Design the turning piece that moves treats round a tray and drops them one by one. It must hold at least 12 treats of up to 12 mm a side, with one place empty over the drop hole. The owner lifts it out by hand to wash it.

Datum: the tray's floor, on the axis. The tray's outer wall has a radius of 47, its inner ring a radius of 24.1 and a height of 8.2. The drop hole spans radius 25.5 to 45.5. A lid closes 15.9 above the floor; over the middle, within radius 13.5, there is room up to 31.

The drive is a 5 mm shaft with two flats 3 apart, from z −3.8 to 2.2, shoulders at the bottom, giving 0.034 N m. Inside its ring the tray is open, and the shaft comes up through a hole 9.1 wide in a floor whose top is at z −1.3. An optical sensor at radius 14, in line with the middle of the drop hole, has a slot 4 wide, open from z 0.2 to 6.2, and must see each step. Annual need: 30,000.

Twelve treats and an empty place need thirteen pockets. The rotor has fourteen, because the shaft's two flats let it go on either way round, and only an even count then puts a pocket over the hole both times.

The pockets have no floor: treats slide on the tray and fall at the hole. They run from radius 26 to 45 and are 14.2 mm high. A 12 mm cube fits from about radius 30 outward, where the 1.2 mm vanes are far enough apart.

Acetal in a food grade slides well and survives washing. Injection moulding forms pockets, bore and flags from below and the grip from above. The rotor rests on the shaft's shoulders, 0.5 mm above the tray, so the motor overcomes little more than the treats' friction. Fourteen flags under the hub pass the sensor, one a pocket. A grip 22 mm wide and 15 high stands in the room over the middle.

The model, in CadQuery:

```python
"""Pocket rotor. Thirteen pockets can hold treats while the fourteenth stands over the drop hole. The origin is on the axis, 3.3 below the tray's floor."""

import math
import cadquery as cq

INNER_WALL = 2
DRAFT = 1
RIB_DRAFT = 0.75
POCKETS, POCKET_R, ROTOR_GAP, ROTOR_H, VANE = 14, (26, 45), 0.5, 14.2, 1.2  # an even count, as the shaft's two flats take the rotor either way round
TRAY_T = 1.3
ROTOR_Z = INNER_WALL + TRAY_T + ROTOR_GAP
FLAG_R = 14
FLAG_Z = 5
GRIP_W, GRIP_H = 22, 15
MOUNT_H = 4.5
STEPPER_SHAFT, STEPPER_FLATS, STEPPER_SHAFT_L, STEPPER_FLATS_L = 5, 3, 10, 6


def tan(angle):
    return math.tan(math.radians(angle))


def rib(x0, x1, y0, y1, root, tip, draft=RIB_DRAFT):
    """A rib or pad of these sizes at its tip, thicker toward the root."""
    high = abs(tip - root)
    grown = high * tan(draft)
    plane = cq.Plane(origin=((x0 + x1) / 2, (y0 + y1) / 2, root), xDir=(1, 0, 0), normal=(0, 0, tip - root))
    return cq.Workplane(plane).rect(abs(x1 - x0) + 2 * grown, abs(y1 - y0) + 2 * grown).extrude(high, taper=draft)


def turned(outline):
    """A solid of revolution about Z from (radius, height) corners."""
    return cq.Workplane("XZ").polyline(outline).close().revolve(360, (0, 0, 0), (0, 1, 0))


def around(body, count, start):
    """Copies of a body, evenly spaced about Z."""
    return cq.Workplane("XY").polarArray(0, start, 360, count).eachpoint(lambda loc: body.val().moved(loc))


foot, (inner, outer) = ROTOR_Z, POCKET_R
top, lean, seat = foot + ROTOR_H, ROTOR_H * tan(RIB_DRAFT), STEPPER_SHAFT_L - STEPPER_FLATS_L - MOUNT_H
disc = top - INNER_WALL

rotor = (
    turned([(outer, foot), (outer + VANE, foot), (outer + VANE + lean, top), (outer - lean, top)])
    .union(turned([(inner - VANE, foot), (inner, foot), (inner + lean, top), (0, top), (0, seat), (4.1, seat), (4.1 + lean, disc), (inner - VANE - lean, disc)]))
    .union(around(rib(inner - 0.5, outer + 0.5, -VANE / 2, VANE / 2, top, foot), POCKETS, 180 / POCKETS))
    .union(turned([(FLAG_R - VANE / 2, FLAG_Z), (FLAG_R + VANE / 2, FLAG_Z), (FLAG_R + VANE / 2 + 0.2, disc + 1), (FLAG_R - VANE / 2 - 0.2, disc + 1)]))
)

# gaps between the flags that the sensor counts
rotor = rotor.cut(around(rib(FLAG_R - 2, FLAG_R + 2, -1.5, 1.5, FLAG_Z - 1, FLAG_Z + 5.5, DRAFT), POCKETS, 180 / POCKETS))
rotor = rotor.union(around(rib(3.5, inner - 0.8, -0.5, 0.5, disc + 1, disc - 3.5), 6, 30))

grip = rib(-GRIP_W / 2, GRIP_W / 2, -0.8, 0.8, top - 1, top + GRIP_H).edges("|Y and >Z").fillet(4)
rotor = rotor.union(grip)

# slips onto the stepper's flats, so that it lifts out for washing
socket = (
    cq.Workplane("XY", origin=(0, 0, seat))
    .circle(STEPPER_SHAFT / 2 + 0.05)
    .extrude(STEPPER_FLATS_L + 0.3)
    .intersect(
        cq.Workplane("XY", origin=(0, 0, seat - 1))
        .rect(STEPPER_FLATS + 0.1, STEPPER_SHAFT + 1)
        .extrude(STEPPER_FLATS_L + 3)
    )
)
bore_r, bore_z = (STEPPER_FLATS - 0.5) / 2, seat + STEPPER_FLATS_L
rotor = (
    rotor.cut(socket)
    .cut(turned([(0, bore_z), (bore_r + (disc - bore_z) * tan(DRAFT), bore_z), (bore_r, disc), (0, disc)]))
    .cut(rib(-1.4, 1.4, -2, 2, seat, seat + 0.5, 35))
)

result = rotor
```
